Two heat pipes bring 15 W out through the rear wall of a flat electronics case. This part gives the heat to room air at up to 35 °C without a fan, and its base should stay below 85 °C.

Datum: x from the part's middle, y from the wall's outer face, z from the case's underside.
- Pipes: 6 mm round, soldered on. They lie along the wall with their middles at y = 0, z = 16 and reach x = ±65; the wall is cut away there.
- Wall: M3 threads at x = ±74.65, z = 9.7 and 34.3.
- The pipes' height can differ by 0.5 from case to case, and the part must follow it.
- Room: 162 wide, z from 0 to 43, y up to 60.
- Rack: the case hangs in a 19-inch rack and fills one unit of 44.45, so other units may sit right above and below.

We make 20,000 cases a year, with one of these on each.

Warm air rises, so the fins stand upright and the section is the same all the way up. That suits an extrusion in 6063, sawn to 42 mm.

Twenty-four fins, 28 deep on a 6 mm base, give 48 x 28 x 42 = 56,400 mm² of side. At an estimated 6 W/m²K the base runs 15 / (0.0564 x 6) = 44 K over the room, about 79 °C; a test must confirm it. The pitch of 6.7 leaves about 5 between fins. Much closer, and their warm layers would merge at this height.

That sum needs open air above and below the fins. Between deeper units in the rack, only about 2 mm above and 1 mm below would stay open, and with 6 K in hand the base can't be counted on to stay below 85 °C. To carry off 15 W while warming by 25 K, the air must flow at 15 / (1,100 x 25) = 0.00055 m³/s. Through the lower gap, 1 x (160 + 2 x 34) = 228 mm², that is 2.4 m/s, and fins 42 high draw only about 0.2. The rest would have to enter and leave by the fins' open backs, against the friction in gaps of 5.

No shape within the room surely cures this. Fins cropped to 22 high and run out to y = 60 would keep the side, 48 x 54 x 22 = 57,000 mm², and free 10 more at each end. But through 11 x (160 + 2 x 54) = 2,950 mm² the air would still have to enter at 0.19 m/s, and fins 22 high draw about 0.13 before friction.

So a full rack, no fan and a base below 85 °C can't be promised together, and the lead engineer must choose. Either the fitting instructions ask for one free rack unit above and one below, or a fan blows through the fins. The free units are the simpler way, since this part then stays as it is. The test must be run with the spacing and air that are chosen.

Fins taper from 1.9 to 1.3, which carries heat outward and helps the extrusion die. The end fins are 2 thick against knocks.

One milled groove, 6.35 across, takes half of each pipe and leaves 2.8 of base. Nickel plating lets it be soldered. The screws sit in the wider gaps beside the end fins, where a 5.5 head fits. Their holes are 4.2, which gives 0.6 of float each way.

The model, in FreeCAD:

```python
"""Heat sink. x from its middle, y from the face on the rear wall, z as in the case."""

import math

import FreeCAD as App
import Part
from FreeCAD import Vector

H = 44
T = 1  # sheet of tray and lid, and its inside bend radius
SIDE_H = H - T - 0.5
BOARD_Z = 5
BOARD_T = 1.6
TOP = BOARD_Z + BOARD_T
SINK_W = 160
SINK_H = 42
SINK_D = 34
SINK_BASE = 6
SINK_Z = SIDE_H - SINK_H  # its top is level with the side walls, clear of the lid
FINS, FIN_PITCH, FIN_ROOT, FIN_TIP, END_FIN = 24, 6.7, 1.9, 1.3, 2
SINK_SCREWS = [(side * 74.65, H / 2 + z) for side in (-1, 1) for z in (-12.3, 12.3)]
SINK_HOLE = 4.2  # 0.6 of float each way: the sink is screwed fast at the height where the pipes hold it
CHIP_H = 2.6
PAD_T = 0.8  # squeezed gap pad between the chip and the plate that carries the pipes' other ends
PLATE_T = 6
PIPE_END = 65
GROOVE_D = 6.35
PLATE_Z = TOP + CHIP_H + PAD_T
PIPE_Z = PLATE_Z + PLATE_T


def sink_outline():
    """The extruded section: tapered fins between two thick end fins."""
    half = SINK_W / 2
    corners = [(-half, 0), (half, 0), (half, SINK_D), (half - END_FIN, SINK_D), (half - END_FIN, SINK_BASE)]
    for k in range(FINS - 2):
        x = ((FINS - 3) / 2 - k) * FIN_PITCH
        corners += [(x + FIN_ROOT / 2, SINK_BASE), (x + FIN_TIP / 2, SINK_D), (x - FIN_TIP / 2, SINK_D), (x - FIN_ROOT / 2, SINK_BASE)]
    return corners + [(END_FIN - half, SINK_BASE), (END_FIN - half, SINK_D), (-half, SINK_D), (-half, 0)]


def upright_edges(shape, y):
    """The full-height edges along z at the given y."""
    middle = SINK_Z + SINK_H / 2
    return [
        e for e in shape.Edges
        if abs(e.CenterOfMass.z - middle) < 1e-4 and abs(e.CenterOfMass.y - y) < 1e-4
    ]


section = Part.Face(Part.makePolygon([Vector(x, y, SINK_Z) for x, y in sink_outline()]))
sink = section.extrude(Vector(0, 0, SINK_H))
sink = sink.makeFillet(0.3, upright_edges(sink, SINK_BASE))
sink = sink.makeFillet(0.5, upright_edges(sink, SINK_D))

# round-ended groove for the pipe
r = GROOVE_D / 2
c = r * math.sqrt(0.5)
left = Vector(-PIPE_END - r, 0, PIPE_Z)
left_low = Vector(-PIPE_END, -r, PIPE_Z)
right_low = Vector(PIPE_END, -r, PIPE_Z)
right = Vector(PIPE_END + r, 0, PIPE_Z)
profile = Part.Wire([
    Part.Arc(left, Vector(-PIPE_END - c, -c, PIPE_Z), left_low).toShape(),
    Part.LineSegment(left_low, right_low).toShape(),
    Part.Arc(right_low, Vector(PIPE_END + c, -c, PIPE_Z), right).toShape(),
    Part.LineSegment(right, left).toShape(),
])
groove = Part.Face(profile).revolve(Vector(0, 0, PIPE_Z), Vector(1, 0, 0), 360)

screw_holes = [
    Part.makeCylinder(SINK_HOLE / 2, SINK_BASE, Vector(x, 0, z), Vector(0, 1, 0))
    for x, z in SINK_SCREWS
]

sink = sink.cut(groove)
for hole in screw_holes:
    sink = sink.cut(hole)

result = sink
Part.show(result)
```
